While a gate valve closes against the flow, its wedge is pressed sideways into two channels of the body. A slider is needed between the wedge's iron guide and each channel.

Distances are from the stem's axis, heights from the bore's axis:
- Iron guide: 9.0 mm wide, from 53 to 61.2 mm out, top at 22.2; its underside slopes from −19.4 at 53 mm out to −13.7 at 61.2.
- Channel: 13.5 mm wide at 53 mm out, narrowing by 1° a side, end wall at 63.75; epoxy-coated. It guides only beyond 56.3 mm.
- Load: 6.3 kN on one flank, either way, over a 102 mm stroke.
- Sideways play must stay under 0.7 mm a side, or a tipped wedge meets the stem, which then takes the load.
- Rubber is later moulded round the inner edge, at vulcanising heat.
- Water up to 115 °C.
- 8,000 a year, two to a valve.

Hot water and the vulcanising press rule out polyamide and acetal. PPS with 40% glass stands both, and 8,000 a year pays for an injection mould.

The shoe is a cap that slips over the guide, so its flanks are simply squeezed between iron and channel. They are 1.6 to 1.7 mm thick, with 0.1 mm or less between them and the iron. Outside, the cap is 12.6 mm wide at its mouth and narrows by 1° a side like the channel, which leaves 0.45 mm of play a side and also lets it leave the mould.

It reaches 63 mm out, so 6.7 mm lies in the channel. Less the rounded edges, the flat is about 5.5 × 39 mm: 6.3 kN / 216 mm² = 29 MPa. The 1.2 mm outer edges ride over the coating without cutting it, and 0.5 mm radii inside ease the corners. At the ends the hollow has 0.4 mm to spare, so only the flanks locate.

The part in CadQuery (millimetres):

```python
"""Guide shoe. A cap that bears straight on the flanks of a guide of the core; the rubber laps over its mouth."""

import math
import cadquery as cq

bore_d = 100
floor_angle = 55
pocket_half = 23.5
channel_half = 7
channel_l = 64
draft = 1
squeeze = 0.8
seal_skin = 4.5
guide_play, tip_play = 0.7, 1  # the shoes meet their channels before the wedge meets the stem
shoe_y, shoe_top, shoe_wall, shoe_edge, shoe_root = 53, 24, 1.8, 1.2, 0.5
shoe_fit, end_fit = 0.1, 0.4  # on the flanks and the ends of the core's guides
core_floor = bore_d / 2 + squeeze - seal_skin
shoe_half, shoe_tip = channel_half - guide_play, channel_l - tip_play
tenon_half, tenon_tip, tenon_top = (size - shoe_wall for size in (shoe_half, shoe_tip, shoe_top))


def floor_z(r, y):
    """The height at y of the slope that leaves a floor of radius r."""
    return (y * math.cos(math.radians(floor_angle)) - r) / math.sin(math.radians(floor_angle))


def shoe_block(half, tip, top, floor, taper, edge):
    """A shoe's outside or its hollow, along Y from its mouth."""
    y0, y1 = shoe_y - 1, tip + 1
    above_floor = (
        cq.Workplane("YZ", origin=(0, -shoe_y, 0))
        .polyline([(y0, floor_z(floor, y0)), (y1, floor_z(floor, y1)), (y1, top + 1), (y0, top + 1)])
        .close()
        .extrude(pocket_half, both=True)
    )
    return (
        cq.Workplane("ZX")
        .rect(2 * top, 2 * half)
        .extrude(tip - shoe_y, taper=taper)
        .intersect(above_floor)
        .edges("not <Y")
        .fillet(edge)
    )


outside = shoe_block(shoe_half, shoe_tip, shoe_top, core_floor + end_fit + shoe_wall, draft, shoe_edge)
hollow = shoe_block(
    tenon_half + shoe_fit, tenon_tip + end_fit, tenon_top + end_fit, core_floor + end_fit, draft / 2, shoe_root
)

result = outside.cut(hollow)
```
